In a bomb release, a servo's crank pulls a hook open through this part. Shut, crank and link lie in one line, so the load can't open the hook. A person must also be able to open it with one finger when the power is out, by lifting the crank pin off that line.

Datum is the crank pin with the hook shut. The hook's pin is 52 mm away; both are 5 mm. Crank and hook arm are 6 mm thick in one plane, and beside them are 11 mm of room up to a side plate, whose top is 20 mm above the crank pin. A brace crosses 62 mm above the crank pin, which rises 12 mm as the hook opens.

If the servo stalls against the hook's safety lock, the part is pulled with 1.4 kN. Outdoors; 600 a year.

I make the link and the hand release one piece. A flat bar 11 mm wide joins two 5 mm eyes at 52 mm. From the crank's eye an arm rises square to the bar and ends in a finger ring, so an upward pull acts right on the crank pin and breaks the dead centre.

The ring has a 20 mm bore for a finger and is 28 mm outside. Its top is 48 mm above the pin. With the 12 mm that the pin rises, it still passes under the brace by about 2 mm.

At 3 mm thick the eye has 18 mm² beside its hole, so 1.4 kN gives 78 MPa. The link lies beside the crank and the hook arm, so the pull enters at its face, 1.5 mm off its middle, and bends it too: 2.1 N m on a section modulus of 9 mm³ adds 233 MPa. The sum, 311 MPa, is still under the 480 MPa or so at which 7075-T6 yields, and the link fits easily beside the hook.

The outline is laser cut. The eyes are then reamed, because play there would shift the dead centre.

The laser leaves the ring's bore with sharp edges, and they can cut the finger that pulls there. So both edges of the bore are milled to a radius of 1 mm, which leaves 1 mm of flat between them.

CAD program (FreeCAD, mm):

```python
"""Link. A finger in the ring lifts the crank off its dead centre and opens the hook, with no power on."""

import FreeCAD as App
import Part
from FreeCAD import Vector

PIN_D = 5
LINK = 52
LINK_T = 3
PULL_RING, PULL_RING_AT = (28, 20), 34  # outside and bore of the hand release, and its height over the crank pin
RING_EDGE_R = 1  # on both edges of the ring's bore, where the finger pulls


def bar(start, end, width):
    """A round-ended strip."""
    a, b = Vector(*start), Vector(*end)
    tip = (b - a) * (width / 2 / (b - a).Length)
    side = Vector(-tip.y, tip.x, 0)
    edges = [
        Part.LineSegment(a - side, b - side).toShape(),
        Part.Arc(b - side, b + tip, b + side).toShape(),
        Part.LineSegment(b + side, a + side).toShape(),
        Part.Arc(a + side, a - tip, a - side).toShape(),
    ]
    return Part.Face(Part.Wire(edges)).extrude(Vector(0, 0, LINK_T))


def holes(places, d):
    """Round holes."""
    return [Part.makeCylinder(d / 2, LINK_T + 2, Vector(x, y, -1)) for x, y in places]


link = bar((0, 0), (LINK, 0), 11).multiFuse([
    bar((0, 0), (0, PULL_RING_AT), 9),
    Part.makeCylinder(PULL_RING[0] / 2, LINK_T, Vector(0, PULL_RING_AT, 0)),
]).removeSplitter()
for hole in holes([(0, PULL_RING_AT)], PULL_RING[1]) + holes([(0, 0), (LINK, 0)], PIN_D):
    link = link.cut(hole)
link = link.removeSplitter()

ring_edges = [e for e in link.Edges
              if isinstance(e.Curve, Part.Circle) and abs(e.Curve.Radius - PULL_RING[1] / 2) < 0.01]
link = link.makeFillet(RING_EDGE_R, ring_edges)

result = link
Part.show(result)
```
